Part: the outer end of a prosthetic middle finger. It bends 90 degrees on one hinge, and nothing beyond that hinge moves. Datum: the hinge, X to the fingertip, Y its axis, Z out of the back.

The finger before it is 17.4 mm wide and spans Z -7.5 to 8. It brings round heads of 2.5 mm radius at the hinge. A rubber strip, 12 × 1.5 mm on the mid-plane, reaches X 14; its 2.2 × 9.5 mm screw enters from -Z at X 10.3, Y -3.5.

Two 0.7 mm tendon strands arrive 2.5 mm below the hinge and end in this part, adjustable, with up to 50 N. A 2 mm elastic cord arrives 3.5 mm above the hinge and ends here too, with about 8 N. A gel sleeve 0.8 mm thick covers everything from X 13.5 on, flush with the finger. With it, the finger ends at X 41.

Sweat and dirt outside. We build five a year.

Two lines end in this tip, and both must be reachable for adjustment yet hidden in use. The gel sleeve solves that: from X 13.5 the body steps in by 0.8 mm, and both anchors lie beneath it.

The tendon runs over a 2 mm radius lip and is clamped under an M3 screw at X 22.5 on the pad side, in a brass insert, because plain plastic threads wear with retightening. The cord passes a 2.6 mm bore and is knotted in a 4.6 mm pocket in the back at X 17.3.

With no joint beyond the hinge, the end is shaped with a fixed curl: it drops by 6 mm, so the finger still closes round a handle.

Cups of 2.65 mm radius take the heads, and a shoulder on the back stops the hinge when straight. The strip has a slot 1.8 mm high. I print it in PLA on its side, so the layers run along the finger and the tendon's pull doesn't split them.

The model, in FreeCAD:

```python
"""Middle tip."""

import math

import FreeCAD as App
import Part
from FreeCAD import Vector

WIDTH, LENGTH = 19, 41
FINGER_BACK, FINGER_PAD, FINGER_TAPER, TIP_CURL, TIP_DOME = 10.5, 7.5, 2.5, 20, 8
GRIP_T = 0.8
GRIP_FROM = 13.5
HEAD_R, CUP_PLAY, HEAD_NOSE = 2.5, 0.15, 1.8  # HEAD_NOSE: where the head ends over the flexure
FLEX_T, FLEX_FREE = 1.5, 3  # thickness, free length each side of the pivot
TAB_W = 12
TAB_END = 14
TAB_CORNER = 1.5
TAB_SCREW = (10.3, -3.5)
TAB_SEAT = -4.6
TAB_PLAY = 0.15
SHOULDER_GAP = 0.1
RELIEF = 0.4
OUTER_LIP = (2.5, 5.2)
TENDON_D = 0.7
CHANNEL = 1.5
LIP_R = 2
TAB_FLOOR = 0.9
TENDON_CLAMP, TENDON_OUT = (22.5, -4.8), (17.5, -5.8)  # x and z in the tip of the tendon's screw, and of its channel's floor before it
EXTENSOR_BORE = 2.6
EXTENSOR_Z = 3.6
KNOT_AT = (17.3, 0, 1.6)
KNOT_D = 4.6
PLAY = 0.2
LEAD_IN = 0.4
M3_RECESS = 6.2
INSERT_D = 4
INSERT_L = 4
TAPPING_PILOT = 1.7
TAPPING_RECESS = 4.5
UP, DOWN = Vector(0, 0, 1), Vector(0, 0, -1)


def along(rows, x):
    """The row at x, on smooth curves that pass through the given rows and never overshoot them."""
    k = min(max(sum(row[0] <= x for row in rows) - 1, 0), len(rows) - 2)
    step = rows[k + 1][0] - rows[k][0]
    t = (x - rows[k][0]) / step

    def slope(j, i):
        p, q = ((rows[m + 1][i] - rows[m][i]) / (rows[m + 1][0] - rows[m][0]) for m in (max(j - 1, 0), min(j, len(rows) - 2)))
        return 2 * p * q / (p + q) if p * q > 0 else 0

    return [(1 + 2 * t) * (1 - t) ** 2 * rows[k][i] + t * (1 - t) ** 2 * step * slope(k, i)
            + t * t * (3 - 2 * t) * rows[k + 1][i] + t * t * (t - 1) * step * slope(k + 1, i) for i in range(1, len(rows[0]))]


def oval(x, turn, y0, y1, z0, z1, full, inset=0.0, size=1.0):
    """The point of a section at an angle from +Y over +Z."""
    c, s = math.cos(math.radians(turn)), math.sin(math.radians(turn))
    r = size * (abs(c) ** full + abs(s) ** full) ** (-1 / full)
    return Vector(x, (y0 + y1) / 2 + r * c * ((y1 - y0) / 2 - inset), (z0 + z1) / 2 + r * s * ((z1 - z0) / 2 - inset))


def section(point, count=32):
    """The closed outline through point(angle), with its seam on the palm side."""
    points = [point(270 + 360 * k / count) for k in range(count)]
    curve = Part.BSplineCurve()
    curve.interpolate(Points=points, PeriodicFlag=True, Parameters=[float(k) for k in range(count + 1)])
    return Part.Wire([curve.toShape()])


def spread(start, end, count):
    return [start + (end - start) * k / (count - 1) for k in range(count)]


def body(rows, inset, dome):
    """The smooth solid through rows, or the room inside a wall of inset; dome rounds off the far end."""
    start, end = rows[0][0] - (1 if inset else 0), rows[-1][0] - dome
    stations = [(x, 1) for x in spread(start, end, max(2 * len(rows) + 2, round((end - start) / 7)))]
    stations += [(end + (dome - inset) * math.sin(math.radians(a)), math.cos(math.radians(a))) for a in spread(14, 82, 6)]
    sections = [section(lambda turn: oval(x, turn, *along(rows, x), inset=inset, size=size)) for x, size in stations]
    return Part.makeLoft(sections, True, False, False, 8)


def lip(sizes):
    """x and z of the centre of the rounded lip that the tendon runs over, after a joint."""
    arm, distance = sizes
    return distance, -(arm + TENDON_D / 2 + LIP_R)


def bore(at, way, d, top, bottom):
    """A round hole between two heights of a place."""
    return Part.makeCylinder(d / 2, top - bottom, at + way * bottom, way)


def insert_holes(at, way, depth):
    mouth = Part.makeCone(INSERT_D / 2 - 0.1, INSERT_D / 2 + LEAD_IN + 0.4, LEAD_IN + 0.5, at - way * LEAD_IN, way)
    return [bore(at, way, INSERT_D, 0.5, -depth), mouth]


def prism(wire, half):
    """The solid over an outline in the XZ plane, to half its width each way."""
    return Part.Face(wire).translated(Vector(0, -half, 0)).extrude(Vector(0, 2 * half, 0))


def polygon(outline):
    points = [Vector(x, 0, z) for x, z in outline]
    return Part.makePolygon(points + points[:1])


def tendon_way(start, end, first, last):
    """A tendon's channel from x = start to end. Its floor runs from lip to lip, and beyond them falls away at 45 degrees,
    as the tendon does in a fist. Its roof leaves a wall of two beads under the flexure's slot."""
    (x0, z0), (x1, z1), roof = first, last, LIP_R + CHANNEL
    top = -FLEX_T / 2 - TAB_PLAY - TAB_FLOOR
    square = 90 + math.degrees(math.atan2(z1 - z0, x1 - x0))

    def over(centre, turn):
        a = math.radians(turn)
        return Vector(centre[0] + LIP_R * math.cos(a), 0, centre[1] + LIP_R * math.sin(a))

    rise = LIP_R * math.sqrt(2)
    a, b = over(first, 135), over(first, square)
    c, d = over(last, square), over(last, 45)
    floor_start = Vector(start, 0, z0 - x0 + start + rise)
    floor_end = Vector(end, 0, z1 - end + x1 + rise)
    roof_bend = x0 + (z0 + roof - top) * (x1 - x0) / (z0 - z1)
    ceiling = [floor_end, Vector(end, 0, z1 + roof), Vector(x1, 0, z1 + roof), Vector(roof_bend, 0, top),
               Vector(start, 0, top), floor_start]
    curves = [Part.LineSegment(floor_start, a), Part.Arc(a, over(first, (135 + square) / 2), b), Part.LineSegment(b, c),
              Part.Arc(c, over(last, (square + 45) / 2), d), Part.LineSegment(d, floor_end)]
    curves += [Part.LineSegment(p, q) for p, q in zip(ceiling, ceiling[1:])]
    return prism(Part.Wire([curve.toShape() for curve in curves]), CHANNEL / 2)


def joint_side(reach=30):
    """What a joint takes from the piece after it, which gets the cup. The shoulders on the back meet when the joint is straight;
    the 45 degree reliefs on the palm side let it close to a right angle."""
    outline = ((SHOULDER_GAP, reach), (SHOULDER_GAP, RELIEF - SHOULDER_GAP), (TAB_END + RELIEF, -TAB_END), (TAB_END + RELIEF, -reach),
               (-reach, -reach), (-reach, reach))
    cup = Part.makeCylinder(HEAD_R + CUP_PLAY, 2 * reach, Vector(0, -reach, 0), Vector(0, 1, 0))
    return prism(polygon(outline), reach).fuse(cup).removeSplitter()


def tab_seat():
    """The gap in which a flexure bends, the slot that its tab slips into, dry, and the hole of the screw that pins it there."""
    half = FLEX_T / 2 + TAB_PLAY
    outline = ((-FLEX_FREE, HEAD_R), (-HEAD_NOSE, HEAD_R), (-HEAD_NOSE, half), (TAB_END + PLAY, half), (TAB_END + PLAY, -half),
               (FLEX_FREE + LEAD_IN, -half), (FLEX_FREE, -half - LEAD_IN), (FLEX_FREE, -FLEX_FREE), (-FLEX_FREE, -FLEX_FREE))
    seat = prism(polygon(outline), (TAB_W + PLAY) / 2)
    corners = [e for e in seat.Edges if e.CenterOfMass.x > TAB_END and abs(e.CenterOfMass.y) > 1]
    seat = seat.makeFillet(TAB_CORNER, corners)
    screw = Vector(TAB_SCREW[0], TAB_SCREW[1], TAB_SEAT)
    return [seat, bore(screw, DOWN, TAPPING_PILOT, 0, -10), bore(screw, DOWN, TAPPING_RECESS, 12, 0)]


def tip_body(inset=0.0):
    """A digit's end, from its pivot. The fingers' last joints are fixed at a slight curl"""
    half = WIDTH / 2 - 0.8  # with room for head and cup beside the flexure
    length, back = LENGTH, FINGER_BACK - FINGER_TAPER
    drop = 0.4 * length * math.tan(math.radians(TIP_CURL))
    rows = ((-1, -half, half, -FINGER_PAD, back, 2.6), (0.35 * length, -half, half, -FINGER_PAD, back - 0.5, 2.6),
            (0.6 * length, 0.4 - half, half - 0.4, -FINGER_PAD, back - 1.5, 2.5),
            (length, 1.2 - half, half - 1.2, 2 - FINGER_PAD - drop, back - 2 - drop, 2.3))
    return body(rows, inset, TIP_DOME)


tip = tip_body().common(Part.makeBox(30 + GRIP_FROM, 60, 60, Vector(-30, -30, -30)))
tip = tip.fuse(tip_body(GRIP_T)).removeSplitter()

clamp_screw = Vector(TENDON_CLAMP[0], 0, TENDON_CLAMP[1])
cuts = [joint_side(), *tab_seat()]
cuts.append(tendon_way(0, TENDON_OUT[0] + LIP_R + PLAY, lip(OUTER_LIP), (TENDON_OUT[0], TENDON_OUT[1] - LIP_R)))
cuts.append(bore(Vector(0, 0, EXTENSOR_Z), Vector(1, 0, 0), EXTENSOR_BORE, KNOT_AT[0], 0))
cuts.append(bore(Vector(*KNOT_AT), UP, KNOT_D, FINGER_BACK, 0))
cuts.append(bore(clamp_screw, DOWN, M3_RECESS, 6, 0))
cuts += insert_holes(clamp_screw, DOWN, INSERT_L + 2.6)
for tool in cuts:
    tip = tip.cut(tool)

result = tip.removeSplitter()
Part.show(result)
```
